At each rear corner of a small unmanned carrier the deck steps down to a lower tail shelf, and a short upright joins the two levels. It stands on a 30 mm square steel rail and carries another directly above, with 106 mm between them; the hull's side panel and tail panel lie flat against its outer and rear faces. The outer face is flush with both rails, the rear face with the upper rail's end; the lower rail runs on 238 mm behind the post, and the tail panel folds back onto its top. Deck load presses on it with up to 700 N in a jolt. The vehicle works in rain and is hosed down, the post is joined all round at both ends before the frame is coated, and the shop makes 20 a year.

Both rails are 30 mm square, so a 30 x 30 x 2 tube in S235 meets them edge to edge and leaves flat outer and rear faces for the panels. The welds on these faces are ground flush, and the fillet at the rear foot is kept to 2 mm legs, so that it clears the tail panel's bend, which is rounded to 4 mm on its outside. The load is no test of it: 700 N on 194 mm² at its vent holes is under 4 MPa. A solid bar would only add weight.

It is sawn square to 106 mm and welded at both ends. That would seal the tube, and hot air has to escape while the last seam is closed. So a 5 mm hole goes through the front and rear walls, 10 mm above the foot and clear of the weld. Later the same holes let in cavity wax, and the front one, which no panel covers, drains the post. At 20 mm above the foot they would let water stand 17.5 mm deep on its closed end, some 12 cm³ of it. The 7.5 mm left below them is filled with wax, some 5 cm³, and topped up to their lower edges once it has set. No other feature is needed.

The part in CadQuery (millimetres):

```python
"""Short post. X points forward; Z is the height above the ground, so the foot lies at 824."""

import cadquery as cq

LIGHT = 30
TUBE_WALL = 2
VENT = 5
DECK_Z = 960
SHELF_Z = 824

HEIGHT = DECK_Z - LIGHT - SHELF_Z
INSIDE = LIGHT - 2 * TUBE_WALL

# EN 10219 hollow section
bore = (
    cq.Workplane("XY", origin=(0, 0, SHELF_Z))
    .rect(INSIDE, INSIDE)
    .extrude(HEIGHT)
    .edges("|Z")
    .fillet(TUBE_WALL)
)
post = (
    cq.Workplane("XY", origin=(0, 0, SHELF_Z))
    .rect(LIGHT, LIGHT)
    .extrude(HEIGHT)
    .edges("|Z")
    .fillet(2 * TUBE_WALL)
    .cut(bore)
)

# vent and drain; wax fills the foot up to their lower edges
vents = cq.Workplane("YZ", origin=(0, 0, SHELF_Z + 10)).circle(VENT / 2).extrude(LIGHT, both=True)

result = post.cut(vents)
```
